- Right half, seen from the muzzle, of a pressure washer's spray gun: grip, guard and barrel. 50,000 a year.
- Datum: barrel axis; x forward from the gun's rear, y toward the grip, z out from the seam.
- Brass valve: 30 mm round, x 71 to 147 with its gland; it must not shift. Behind that, a 9 mm neck on the gland reaches back to x 68.5 and centres the valve's rear end. A hose fitting, 27.6 mm across, leaves it toward +y at x 104.
- Pipe: 20 mm, forward from x 147.
- Trigger: 12 mm thick, 6.3 mm bore at (40, 11), swings 15 degrees. Its pivot carries 215 N, half of it in each shell.
- Lock bolt: 6 mm, at (6.7, 3.5), with a 14 mm collar that must stop 4.9 mm from the seam.
- Left half: screw posts at (-68, 88), (-28, 42), (22, -9), (60, 19), (60, -10) for 4.2 mm screws.
- A snap ring of about 27 mm bore closes the nose from x 157 to 185.
- Wet hands, drops onto paving.

Drops and a loaded pivot call for glass-filled nylon, PA6-GF30, injection moulded with 2.5 mm walls and parted at the seam.

The barrel is 40 mm across and the grip 32 mm with both halves. Two ribs catch the valve at its ends, so it needs no screws of its own. The trigger turns on a hollow stub of about 5.8 mm that grows from the shell. With 108 N at about 3 mm from its shoulder, it bends at some 20 MPa. A separate pivot pin isn't needed.

A rib in the grip stops the pulled trigger, so the hand's force doesn't end in the valve. The boss that guides the lock bolt ends 4.9 mm from the seam and is the collar's stop.

Five screw heads sink into wells with 3.5 mm floors. Screws don't fit beside the pipe at the nose, so a shallow groove there takes the snap ring.

The part in FreeCAD (millimetres):

```python
"""Gun shell right."""

import math
import FreeCAD as App
import Part
from FreeCAD import Vector

THIN = 2.5
CLEAR, WELL, FLOOR = 4.6, 9, 3.5  # for 4.2 tapping screws: holes, well for the head and its floor
NOSE, NOSE_RING, NOSE_CATCH, NOSE_END = 120, 157, 179, 185  # a ring holds the shells together at the nose
VALVE_AT = 76
VALVE_L = 71
VALVE_PORT = 28
TRIGGER_AT, TRIGGER_TURN, TRIGGER_R, TRIGGER_HALF = (40, 11), 15, 6.5, 6
LOCK_AT = (6.7, 3.5)
LOCK_D = 6
GUN_SCREWS = [(-68, 88), (-28, 42), (22, -9), (60, 19), (60, -10)]
PIPE_D = 20

ORIGIN = Vector(0, 0, 0)
Y, Z = Vector(0, 1, 0), Vector(0, 0, 1)


def tan(degrees):
    return math.tan(math.radians(degrees))


def toward(degrees):
    return Vector(math.cos(math.radians(degrees)), math.sin(math.radians(degrees)), 0)


def ring(*corners):
    """A section of (diameter, z) corners, revolved about z."""
    points = [Vector(d / 2, 0, z) for d, z in corners]
    return Part.Face(Part.makePolygon(points + points[:1])).revolve(ORIGIN, Z, 360)


def rod(*corners):
    """The same, solid to the axis."""
    return ring((0, corners[0][1]), *corners, (0, corners[-1][1]))


def peg(d, start, end, draft=0.0):
    """A round of diameter d at start that narrows toward end by its draft, or widens if that is negative."""
    return rod((d, start), (d - 2 * abs(end - start) * tan(draft), end))


def bends(corners, radii, grow=0.0):
    """A counterclockwise outline as its bends, with straight lines between them.

    Each is (centre, radius, angle of the outward normal at its start, turn); radii of right turns are negative.
    """
    points = [Vector(x, y, 0) for x, y in corners]
    outline = []
    for before, corner, after, radius in zip(points[-1:] + points[:-1], points, points[1:] + points[:1], radii):
        back, on = corner - before, after - corner
        way = math.degrees(math.atan2(back.y, back.x))
        turn = math.degrees(math.atan2(on.y, on.x)) - way
        turn = (turn + 170) % 360 - 170  # a line that doubles back turns left
        radius = math.copysign(radius, turn)
        centre = corner - toward(way) * (radius * tan(turn / 2)) - toward(way - 90) * radius
        outline.append((centre, radius + grow, way - 90, turn))
    return outline


def rounded(corners, radius, inset=0.0):
    return bends(corners, [radius] * len(corners), -inset)


def band(points, half, radii):
    """A strip with round ends along a bent line."""
    return bends(points + points[-2:0:-1], [0, *radii, 0, *reversed(radii)], half)


def slab(outline, start, end, draft, edge=0.0):
    """An outline drawn from start to end with draft; its far edge is rounded."""
    height = abs(end - start)
    lean = height * tan(draft)

    def slope(centre, radius, angle):
        return [centre + toward(angle) * radius, centre + toward(angle) * (radius - lean) + Vector(0, 0, height)]

    walls = []
    for bend, following in zip(outline, outline[1:] + outline[:1]):
        centre, radius, out, turn = bend
        walls.append(Part.makeLine(*slope(centre, radius, out)).revolve(centre, Z, turn))
        left, right = slope(centre, radius, out + turn), slope(*following[:3])
        walls.append(Part.Face(Part.makePolygon([left[0], left[1], right[1], right[0], left[0]])))

    lids = []
    for z in (0, height):
        rim = [e for wall in walls for e in wall.Edges if abs(e.CenterOfMass.z - z) < 1e-5]
        lids.append(Part.Face(Part.Wire(Part.sortEdges(rim)[0])))

    solid = Part.makeSolid(Part.makeShell(walls + lids))
    if edge:
        top = max(solid.Faces, key=lambda face: face.CenterOfMass.z)
        solid = solid.makeFillet(edge, top.Edges)
    if end < start:
        solid = solid.mirror(ORIGIN, Z)
    return solid.translated(Vector(0, 0, start))


def oblong(width, height, radius, x=0.0, y=0.0):
    return rounded([(x + a * width / 2, y + b * height / 2) for a, b in ((-1, -1), (1, -1), (1, 1), (-1, 1))], radius)


def groove(d, root, start, width):
    return [(d, start), (root, start), (root, start + width), (d, start + width)]


def along_x(solid):
    """Lay a round along +x."""
    return solid.rotated(ORIGIN, Y, 90)


def along_y(solid):
    """Lay a round along +y."""
    return along_x(solid).rotated(ORIGIN, Z, 90)


TRIGGER_LINE = [(0, -TRIGGER_AT[1]), (0, 8), (-14, 32), (-48, 93)]
TAIL_HALF = 2
GLAND_HEAD = 5
LOCK_REST = TAIL_HALF + 0.4


def gun_barrel(inset):
    catch = [(21.7, NOSE_END - 1 - inset)] if inset else [*groove(26.7, 25.9, NOSE_CATCH - 3, 3.05), (26.7, NOSE_END - 3), (25.5, NOSE_END - 1)]
    return rod((24 - 2 * inset, 4 + inset), (40 - 2 * inset, 24 + inset / 2), (40 - 2 * inset, NOSE - inset), (35 - 2 * inset, NOSE - inset), (32.2 - 2 * inset, NOSE_RING - inset), (27 - 2 * inset, NOSE_RING - inset),
               *catch, (15, NOSE_END - inset))


def gun_body(inset):
    """Half of the gun's outside, or of the room in it."""
    upper = Part.makeBox(500, 100, 50, Vector(-250, -50, 0))
    breech = slab(rounded([(-1, -17), (84, -17), (80, 32), (22, 32), (-66, 117), (-97, 90)], 12, inset), 0, 16 - inset, 3, 10 - inset)  # breech and grip
    guard = slab(band([(-82, 97), (-78, 117), (-10, 141), (60, 130), (73, 22)], 9 - inset, (14, 90, 50)), 0, 10 - inset, 3, 6 - inset)
    return along_x(gun_barrel(inset)).common(upper).fuse(breech).fuse(guard).removeSplitter()


def trigger_outline(grow=0.0):
    return band(TRIGGER_LINE, TRIGGER_R + grow, (20, 20))


def gun_openings():
    """For the trigger, which rests against the end of its slot, and for gland, pipe and hose nipple."""
    slot = [
        slab(trigger_outline(0.15), 0, TRIGGER_HALF + 0.6, 1).rotated(ORIGIN, Z, turn).translated(Vector(*TRIGGER_AT, 0))
        for turn in range(0, TRIGGER_TURN + 4, 6)
    ]
    along = [peg(9.2, VALVE_AT - GLAND_HEAD - 3, VALVE_AT), peg(PIPE_D + 0.1, VALVE_AT + VALVE_L - 1, NOSE_END + 1)]
    return [*slot, *[along_x(hole) for hole in along], along_y(peg(28, 5, 30)).translated(Vector(VALVE_AT + VALVE_PORT, 0, 0))]


outside = gun_body(0)

room = gun_body(THIN)
for x, y in GUN_SCREWS:
    room = room.cut(peg(WELL + 3.5, 0, 20, -1).translated(Vector(x, y, 0)))
room = room.cut(peg(10.5, LOCK_REST + THIN, 20, -1).translated(Vector(*LOCK_AT, 0)))  # the lock's guides are its stops
for x in (VALVE_AT - GLAND_HEAD - 1.2, VALVE_AT + VALVE_L + 1.2):  # ribs that hold the valve
    room = room.cut(slab(oblong(2.6, 50, 0.5, x), 20, 0, 0.5))

shell = outside.cut(room)
for opening in gun_openings():
    shell = shell.cut(opening)

pivot = ring((3, 0), (5.8, 0), (6, TRIGGER_HALF + 0.3), (8, TRIGGER_HALF + 0.3), (8.4, 15.7), (0, 15.7), (0, 13), (2.7, 13))
shell = shell.fuse(pivot.translated(Vector(*TRIGGER_AT, 0)))

(x0, y0), (x1, y1) = TRIGGER_LINE[2:]
stop = (
    slab(oblong(3, 21, 1, 0, TRIGGER_R + 10.4), 14, 0, 0.5)
    .rotated(ORIGIN, Z, math.degrees(math.atan2(y1 - y0, x1 - x0)))
    .translated(Vector((x0 + x1) / 2, (y0 + y1) / 2, 0))
    .rotated(ORIGIN, Z, TRIGGER_TURN)
    .translated(Vector(*TRIGGER_AT, 0))
)
shell = shell.fuse(stop.common(outside))  # stops the pulled trigger

shell = shell.cut(peg(LOCK_D + 0.2, 16, 0, -0.5).translated(Vector(*LOCK_AT, 0)))
for x, y in GUN_SCREWS:
    shell = shell.cut(peg(CLEAR, 0, 5).translated(Vector(x, y, 0)))
    shell = shell.cut(peg(WELL - 0.4, FLOOR, 22, -1).translated(Vector(x, y, 0)))

result = shell.removeSplitter()
Part.show(result)
```
